We need the visible deck of a display stand for a premium robot hand. It lies on a square aluminium base, 125 mm a side with 8 mm corner radii, and should cover it. Take the centre of the base's top face as datum. The base has M3 threads, 7 mm deep, at x and y ±53 mm. Four long M3 screws pass up through the base at x ±10.1, y ±20 mm and clamp a 60 mm square pedestal onto the deck. They still reach their threads if the deck is up to 6 mm thick. Nothing may stand above the deck's top face outside the pedestal. The load is the 1.1 kg hand and the clamping of those four screws. It is used indoors, on dealers' counters, and gets wiped and looked at closely. We make 300 stands a year, with one deck each.

The deck is mostly there to be seen, and its load is pure clamping, so I use 5 mm cast acrylic. It comes with a finished surface, and a laser cuts the outline and all eight holes without tooling.

- The plate is 125 mm square with 8 mm corner radii, like the base. With 3 mm radii, each corner of the deck would stand out 2.1 mm past the base, where it shows and can chip.
- All holes are 3.8 mm for M3 screws. Acrylic expands more than aluminium, and the 0.4 mm all round lets it move without loading the hole edges.
- The corner holes get 7 mm seats, milled 3 mm deep. An M3 cap head is 3 mm high, so it ends flush with the top. That leaves 2 mm of acrylic under the head, enough if these screws are only lightly tightened.
- The four middle holes need no seats, because no screw head sits there.

The part in build123d (millimetres):

```python
"""Stand plate."""

from build123d import *

ADD = Mode.ADD
CUT = Mode.SUBTRACT
PLATE_SIDE, PLATE_T, PLATE_R = 125, 5, 8  # side and corner radius are the base's
CORNER_HOLES = [(x, y) for x in (-53, 53) for y in (-53, 53)]
MOUNT_HOLES = [(x, y) for x in (-10.1, 10.1) for y in (-20, 20)]  # for the four long M3 screws that clamp the pedestal
ACROSS = {"x": Plane.YZ, "y": Plane.XZ, "z": Plane.XY}


def outline(*corners):
    """A polygon; a third number rounds that corner."""
    with BuildSketch() as sketch:
        with BuildLine():
            Polyline(*[c[:2] for c in corners], close=True)
        make_face()
        for u, v, radius in (c for c in corners if len(c) == 3):
            fillet(sketch.vertices().sort_by_distance((u, v, 0))[0], radius)
    return sketch.sketch


def rect(u0, u1, v0, v1, r=0, r1=None):
    """A rectangle, with corners of r at u0 and of r1 (or r) at u1."""
    near, far = ((k,) if k else () for k in (r, r if r1 is None else r1))
    return outline((u0, v0, *near), (u1, v0, *far), (u1, v1, *far), (u0, v1, *near))


def disc(centre, d):
    with BuildSketch() as sketch:
        with Locations(centre):
            Circle(d / 2)
    return sketch.sketch


def prism(sketch, axis, start, end):
    """The sketch, in (y, z), (x, z) or (x, y), drawn along x, y or z from start to end."""
    way = Vector(*(float(axis == name) for name in "xyz"))
    return Solid.extrude((ACROSS[axis].location * sketch.faces()[0]).translate(way * start), way * (end - start))


def slab(sketch, axis, start, end, mode=ADD):
    add(prism(sketch, axis, start, end), mode=mode)


def hole(axis, centre, d, start, end):
    slab(disc(centre, d), axis, start, end, CUT)


half = PLATE_SIDE / 2
with BuildPart() as plate:
    slab(rect(-half, half, -half, half, PLATE_R), "z", 0, PLATE_T)
    for at in CORNER_HOLES + MOUNT_HOLES:
        hole("z", at, 3.8, 0, PLATE_T)
    for at in CORNER_HOLES:
        hole("z", at, 7, 2, PLATE_T)

result = plate.part
```
